We need a lid for the open underside of a small bench instrument. It carries no load beyond its own screws.

Datum: middle of the case's back edge at bench level, x forward, z up. The case's opening runs from x 1.8 to 82.2 and y -38.2 to 38.2, and the case's rim stands on the bench, so the lid and its screws must stay above z 0. Four case bosses end at z 4.4, at (12, ±30) and (76, ±15). They take 2.9 x 9.5 mm tapping screws with heads 5.5 mm across and 2.4 mm high. Away from these bosses, stay below z 3: the meter movement hangs just above.

A trimmer at (10.4, -14.5) must be reachable with a small screwdriver when the lid is on. Indoor use, 100,000 a year.

A flat ABS moulding 1.5 mm thick is enough, since nothing rests on it. It measures 79.9 x 75.9 mm, which leaves 0.25 mm all round in the opening. Its underside is at z 0.3, so the case stands on its own rim and the lid can't make it rock.

The screw heads are 2.4 mm high and can't sink into a 1.5 mm plate. At each screw the plate therefore rises into a boss that meets the case at z 4.4, with a 6.4 mm well from below. The head seats at z 2.9 and ends 0.5 mm above the bench, and 1.5 mm of plastic stays under it. Between the bosses the top face is at z 1.8, well below the movement.

Wells and bosses have 2° of draft and leave along the pull. A 3.5 mm hole gives access to the trimmer.

CAD program (OpenSCAD, mm):

```openscad
// Bottom plate.

$fn = 96;

LENGTH = 84;
WIDTH = 80;
CORNER_R = 1.2;
WALL = 1.8;
FLOOR_SCREWS = [for (p = [[12, 30], [76, 15]], side = [-1, 1]) [p[0], side * p[1]]];
FLOOR_Z = 0.3;
FLOOR_T = 1.5;
FLOOR_SEAT = 2.9;
BOSS_Z = 4.4;
BOARD_X = 15.5;
TRIMMER = [-5.1, -14.5];

eps = 0.01;

// Narrows upwards from diameter d at z = 0; "below" extends it downwards.
module tapered_cylinder(d, h, taper, below = 0) {
    translate([0, 0, -below])
        cylinder(
            h = h + below,
            r1 = d / 2 + below * tan(taper),
            r2 = d / 2 - h * tan(taper)
        );
}

module floor_plate() {
    x = (LENGTH - 2 * WALL - 0.5) / 2 - CORNER_R;
    y = (WIDTH - 2 * WALL - 0.5) / 2 - CORNER_R;

    translate([LENGTH / 2, 0, 0])
        hull()
            for (sx = [-1, 1], sy = [-1, 1])
                translate([sx * x, sy * y, 0])
                    tapered_cylinder(d = 2 * CORNER_R, h = FLOOR_T, taper = 1);
}

module plate() {
    translate([0, 0, FLOOR_Z])
        difference() {
            union() {
                floor_plate();
                for (p = FLOOR_SCREWS)
                    translate(p)
                        tapered_cylinder(d = 9.2, h = BOSS_Z - FLOOR_Z, taper = 2);
            }

            for (p = FLOOR_SCREWS)
                translate(p) {
                    tapered_cylinder(d = 6.4, h = FLOOR_SEAT - FLOOR_Z, taper = 2, below = eps);
                    translate([0, 0, -eps])
                        cylinder(h = BOSS_Z, d = 3.2);
                }

            // reaches the trimmer
            translate([BOARD_X + TRIMMER[0], TRIMMER[1], -eps])
                cylinder(h = BOSS_Z, d = 3.5);
        }
}

plate();
```
